Behind the spray pump we have to mount a radar that looks back, a flow meter and a hose tee. The tank has no inserts that face that way, so they need a support.

The pump hangs under the tank's tail from four M4 inserts, 60 × 60 mm apart. Take the middle of that pattern, on the tail's underside, as zero. Your part may be clamped between pump and tank there. The inserts' distances scatter by up to 1.5 mm. The pump's foot reaches 37 mm to the rear and the tail ends at 54 mm.

The three units have their backs 52 mm to the rear and take M3 screws from behind. Seen from behind, x counts to the left. Radar: x ±34, 19 and 65 mm down. Meter: x = 32, 84 and 118 mm down. Tee: x = −32, 90 mm down. Together they weigh 0.17 kg. The pump sits close in front, so no spanner gets in.

Expect leaks, hose water and vibration. One per aircraft, 1,000 a year.

I use an angle of 2 mm sheet, 100 mm wide, with one bend. Its upper leg lies flat under the tail and shares the pump's four screws, so the bracket needs no inserts of its own. The holes there are 5.5 mm for M4, which takes up the scatter.

The other leg hangs down at the rear with its outer face at 52 mm, clear of the pump's foot at 37 mm and still inside the tail's end. It is 124 mm long, which leaves 6 mm from the middle of the lowest meter screw to the edge. Seven 4.2 mm holes take self-clinching M3 nuts, pressed in from the pump's side: four for the radar, two for the meter, one for the tee. All three units then go on and off from behind with one key.

For 0.17 kg the sheet needs no ribs. 5052 bends well at a 2 mm radius and stands wet places. It is cut by laser, bent, tumbled to break its edges and anodised.

CAD program (CadQuery, mm):

```python
"""Pump bracket."""

import cadquery as cq

CLINCH_HOLE = 4.2  # for M3 self-clinching nuts
TAIL = (106, 97, 304, 272, 332)  # half width, front, rear, underside, top
TANK_CLEAR = 5.5  # for the M4 screws of brackets and pump: the distance between two of the tank's inserts scatters by 1.5
RADAR_SCREW = (34, 23)
SHEET, BEND_R = 2, 2
PUMP_Y, PUMP_SCREW, PUMP_PLATE, PUMP_DROP = 250, 30, (100, 210, 300), 124
REAR_RADAR_Z, METER_AT, METER_EAR, HOSE_TEE_X, TEE_LUG = TAIL[3] - 42, (32, TAIL[3] - 101), 17, -32, 11


def corners(x, y):
    return [(-x, -y), (x, -y), (x, y), (-x, y)]


TAIL_UNDER = TAIL[3]

PUMP_WALL_Y = PUMP_PLATE[2]
METER_SCREWS = [(METER_AT[0], METER_AT[1] + z) for z in (-METER_EAR, METER_EAR)]
HOSE_TEE_AT = (HOSE_TEE_X, METER_AT[1] + TEE_LUG)
PUMP_BRACKET_NUTS = [*((x, REAR_RADAR_Z + z) for x, z in corners(*RADAR_SCREW)), *METER_SCREWS, HOSE_TEE_AT]


def make_pump_bracket():
    """The middle of the pump's four inserts, on the tail's underside, is (0, 250, 272); y runs to the rear and z up."""
    inside = (PUMP_WALL_Y, TAIL_UNDER - SHEET)
    outside = (PUMP_WALL_Y + SHEET, TAIL_UNDER)
    bottom = TAIL_UNDER - PUMP_DROP
    return (
        cq.Workplane("YZ")
        .polyline([
            (inside[0], bottom),
            inside,
            (PUMP_PLATE[1], inside[1]),
            (PUMP_PLATE[1], outside[1]),
            outside,
            (outside[0], bottom),
        ])
        .close()
        .extrude(PUMP_PLATE[0] / 2, both=True)
        .edges("|X").edges(cq.selectors.NearestToPointSelector((0, *inside)))
        .fillet(BEND_R)
        .edges("|X").edges(cq.selectors.NearestToPointSelector((0, *outside)))
        .fillet(BEND_R + SHEET)
        .copyWorkplane(cq.Workplane("XY", origin=(0, PUMP_Y, TAIL_UNDER - SHEET)))
        .pushPoints(corners(PUMP_SCREW, PUMP_SCREW))
        .circle(TANK_CLEAR / 2)
        .cutBlind(SHEET)
        .copyWorkplane(cq.Workplane("XZ", origin=(0, PUMP_WALL_Y + SHEET, 0)))
        .pushPoints(PUMP_BRACKET_NUTS)
        .circle(CLINCH_HOLE / 2)
        .cutBlind(SHEET)
    )


result = make_pump_bracket()
```
